This piece turns a piston's stroke into jaw travel in a gripper; 250 a year. Heights count from the cover's sliding face, with the jaws open.
- It moves 18.9 mm up. Thrust is 6.9 kN down and 6.6 kN up, and one jaw may take all of it.
- Jaws, at 120°: each has a T-slot 21.6 wide and 7 thick, with a 13 mm neck towards the axis, leaning 37° outwards going up, its inner flank at radius 40 at height 6.1. Closed, the heels reach radius 15, rounded R9 at the neck; below height 5.5 they run on to radius 11.
- Housing: roof at 31.5, or 34.3 over the hub and over 13.5 mm channels above the arms. Three flat lands at radius 21.4, midway between the jaws, can guide it.
- A sealed 25.8 bore, chamfered 1 mm at its foot, leads up to the piston, whose socket is 25.36 wide and ends at height 44. An M10 screw reaches 14.2 mm below that. The piston runs in its cylinder on a wear band, with 0.05 play a side.

One jaw taking 6.9 kN sets the arms. At 12 wide and 14 high they bend at 6,900 × 24.6 / 392 mm³ = 433 MPa where they leave the hub's flare. 16MnCr5 carries that in its core, about 650 MPa at yield, and case-hardens for the sliding faces. The piece is turned, milled to three arms, hardened and ground.

The heads are 21 wide, 6.8 thick and 11.2 high. With 18.9 of stroke and 0.5 below, that leaves 0.9 under the roof. The hub stands 2.8 higher than the heads, and the arms taper down to them.

Three lobes at radius 21.35 run on the lands with 0.05 play. The piston's wear band is the upper bearing. The 25.3 shaft therefore clears its bore by 0.25 a side and meets only the seal, helped by a tapered end. Its root has a 2 mm radius. The M10 thread is 16.5 deep. A groove across each head's outer flank holds grease.

CAD program (CadQuery, mm):

```python
"""Wedge. Three arms with sloping T-heads on a three-lobed hub, and the shaft; z = 0 at the heads' mid-height.
FLOOR_Z, JAW_Z and WEDGE_OPEN_Z count from the cover's outer face, 6 below its sliding face."""

from math import cos, hypot, radians, sin, tan
import cadquery as cq

COVER_T = 6
EDGE = 0.5  # broken edges and lead-ins
FLOOR_Z = 46.5
SEAL_LEAD_ANGLE = 25
M10 = (10, 1.5, 8.5, 10.6)
DRILL_POINT = 140
SLOT_H = 31.5
WEDGE_ANGLE = 37  # to the axis
PISTON_STROKE = 18.9
HOOK_R = 33  # the T-slot's inner flank, at the jaw's mid-height, with the jaws closed
TEE_T = 7
TEE_NECK = 13
WEDGE_PLAY = 0.2  # the air always takes it up toward the part
ROOT_R = 0.5  # in the corners of the T-slot and under the T-head
HEAD_W, HEAD_H, HEAD_EDGE = 21, 11.2, 0.4
WEDGE_D, WEB_W = 104, 12
WEDGE_ROOM = 0.5  # over the cover; at the top, room is left for the piston's upper stop to give under load
HUB_RISE, RISE_R, TAPER_R = 2.8, 24, 42  # hub and arms stand higher than the heads, and taper down between these radii
HUB_FACE_R, ARM_FILLET = 14, 9.5
SHAFT_D, SHAFT_FILLET, SHAFT_LEAD = 25.3, 2, 1.2
SHAFT_THREAD, SHAFT_DRILLED = 16.5, 21
LAND_R, LOBE_PLAY = 21.4, 0.05  # 0.035 once coated
SOCKET_DEPTH = 3.5
GREASE_D, GREASE_DEPTH = 3, 0.6  # round-bottomed groove across each head's outer flank
HEAD_GREASE_L = 14
JAW_Z = COVER_T + SLOT_H / 2
SEAL_LEAD = tan(radians(SEAL_LEAD_ANGLE))
SLOPE = tan(radians(WEDGE_ANGLE))
WEDGE_OPEN_Z = COVER_T + WEDGE_ROOM + HEAD_H / 2  # the heads' mid-height, with the jaws open
HUB_TOP = HEAD_H / 2 + HUB_RISE
SHAFT_TOP = FLOOR_Z + SOCKET_DEPTH - WEDGE_OPEN_Z
LOBE_R = LAND_R - LOBE_PLAY
TEE_IN = HOOK_R * cos(radians(WEDGE_ANGLE))
HEAD_IN = TEE_IN + (WEDGE_OPEN_Z + PISTON_STROKE - JAW_Z) * sin(radians(WEDGE_ANGLE)) + WEDGE_PLAY / 2
HEAD_T = TEE_T - WEDGE_PLAY
HEAD_HEEL_R = HEAD_IN / cos(radians(WEDGE_ANGLE)) - HEAD_H / 2 * SLOPE
WING_CUT = (HEAD_H + HUB_RISE) * sin(radians(WEDGE_ANGLE))  # how far behind its hooks the blank of a head is cut away
HEAD_OUT_R = (HEAD_IN + HEAD_T) / cos(radians(WEDGE_ANGLE))
BLANK_H = HEAD_H / 2 + SHAFT_TOP
ARM_ANGLES = (0, 120, 240)
OUTWARD = (False, True, True)


def point(d):
    """Length of a drill's point."""
    return d / 2 / tan(radians(DRILL_POINT / 2))


def tapped(size, thread_depth, depth):
    """The room of a tapped hole that goes down from z = 0, with its countersink and drill point."""
    major, _, core, mouth = size
    return (
        cq.Workplane("XZ")
        .polyline([
            (0, 0), (0, -depth - point(core)), (core / 2, -depth), (core / 2, -thread_depth),
            (major / 2, -thread_depth), (major / 2, (major - mouth) / 2), (mouth / 2, 0),
        ])
        .close()
        .revolve(360, (0, 0, 0), (0, 1, 0))
    )


def grease_groove(length):
    """The room of a groove along Y in a face at x = 0, between the centres of its round ends."""
    r = GREASE_D / 2
    return (
        cq.Workplane("XY")
        .moveTo(0, -length / 2 - r)
        .threePointArc((r * sin(radians(45)), -length / 2 - r * cos(radians(45))), (r, -length / 2))
        .lineTo(r, length / 2)
        .threePointArc((r * sin(radians(45)), length / 2 + r * cos(radians(45))), (0, length / 2 + r))
        .close()
        .revolve(360, (0, 0, 0), (0, 1, 0))
        .translate((r - GREASE_DEPTH, 0, 0))
    )


# The T-head and its web, upright
tee = (
    cq.Workplane("XY")
    .box(HEAD_T, HEAD_W, WEDGE_D, centered=OUTWARD)
    .translate((HEAD_IN, 0, 0))
    .edges("|Z")
    .chamfer(HEAD_EDGE)
    .union(cq.Workplane("XY").box(2 * HEAD_IN + HEAD_T, WEB_W, WEDGE_D))
    .edges(cq.selectors.BoxSelector((HEAD_IN - 0.01, -TEE_NECK / 2, -1), (HEAD_IN + 0.01, TEE_NECK / 2, 1)))
    .fillet(ROOT_R)
)

# What is cut away round one head, along the slope, with a grease groove across its outer flank
round_head = (
    cq.Workplane("XY")
    .box(TAPER_R, 2 * HEAD_W, WEDGE_D, centered=OUTWARD)
    .translate((HEAD_IN - WING_CUT, 0, 0))
    .cut(tee)
    .union(
        grease_groove(HEAD_GREASE_L)
        .translate((HEAD_IN + HEAD_T, 0, HEAD_OUT_R * sin(radians(WEDGE_ANGLE))))
    )
    .rotate((0, 0, 0), (0, 1, 0), WEDGE_ANGLE)
)
# Lead-in along the head's top
round_head = round_head.union(
    cq.Workplane("YZ", origin=(HEAD_HEEL_R, 0, 0))
    .pushPoints([(HEAD_W / 2, HEAD_H / 2), (-HEAD_W / 2, HEAD_H / 2)])
    .polygon(4, 2 * EDGE)
    .extrude(HEAD_W)
)

# Three-lobed hub with its arms and heads
bottom = cq.Workplane("XY", origin=(0, 0, -HEAD_H / 2))
wedge = (
    bottom.polygon(3, 4 * HUB_FACE_R)
    .extrude(BLANK_H)
    .rotate((0, 0, 0), (0, 0, 1), 60)
    .intersect(bottom.polygon(3, 4 * LOBE_R).extrude(BLANK_H))
)
arm = bottom.center(TAPER_R / 2, 0).rect(TAPER_R, WEB_W).extrude(BLANK_H)
head = bottom.center(HEAD_HEEL_R + HEAD_W / 2, 0).rect(HEAD_W, HEAD_W).extrude(BLANK_H)
for angle in ARM_ANGLES:
    wedge = wedge.union(arm.rotate((0, 0, 0), (0, 0, 1), angle))
wedge = (
    wedge.edges("|Z")
    .filter(lambda e: abs(hypot(e.Center().x, e.Center().y) - hypot(HUB_FACE_R, WEB_W / 2)) < 0.01)
    .fillet(ARM_FILLET)
)
for angle in ARM_ANGLES:
    wedge = wedge.union(head.rotate((0, 0, 0), (0, 0, 1), angle))
wedge = wedge.faces("<Z").edges().chamfer(EDGE)

# Turned shape: tapered arms, and the shaft with its root radius and a lead-in for its seal
blank = (
    cq.Workplane("XZ")
    .moveTo(0, -HEAD_H / 2)
    .lineTo(WEDGE_D / 2, -HEAD_H / 2)
    .lineTo(WEDGE_D / 2, HEAD_H / 2)
    .lineTo(TAPER_R, HEAD_H / 2)
    .lineTo(RISE_R, HUB_TOP)
    .lineTo(SHAFT_D / 2 + SHAFT_FILLET, HUB_TOP)
    .tangentArcPoint((-SHAFT_FILLET, SHAFT_FILLET))
    .lineTo(SHAFT_D / 2, SHAFT_TOP - SHAFT_LEAD)
    .lineTo(SHAFT_D / 2 - SHAFT_LEAD * SEAL_LEAD, SHAFT_TOP)
    .lineTo(0, SHAFT_TOP)
    .close()
    .revolve(360, (0, 0, 0), (0, 1, 0))
)
wedge = wedge.intersect(blank)
for angle in ARM_ANGLES:
    wedge = wedge.cut(round_head.rotate((0, 0, 0), (0, 0, 1), angle))

# Top edges of the lobes
wedge = (
    wedge.edges()
    .filter(
        lambda e: e.geomType() == "LINE"
        and abs(e.Center().z - HUB_TOP) < 0.01
        and abs(hypot(e.Center().x, e.Center().y) - LOBE_R) < 0.01
    )
    .chamfer(EDGE)
)
wedge = wedge.cut(tapped(M10, SHAFT_THREAD, SHAFT_DRILLED).translate((0, 0, SHAFT_TOP)))

result = wedge
```
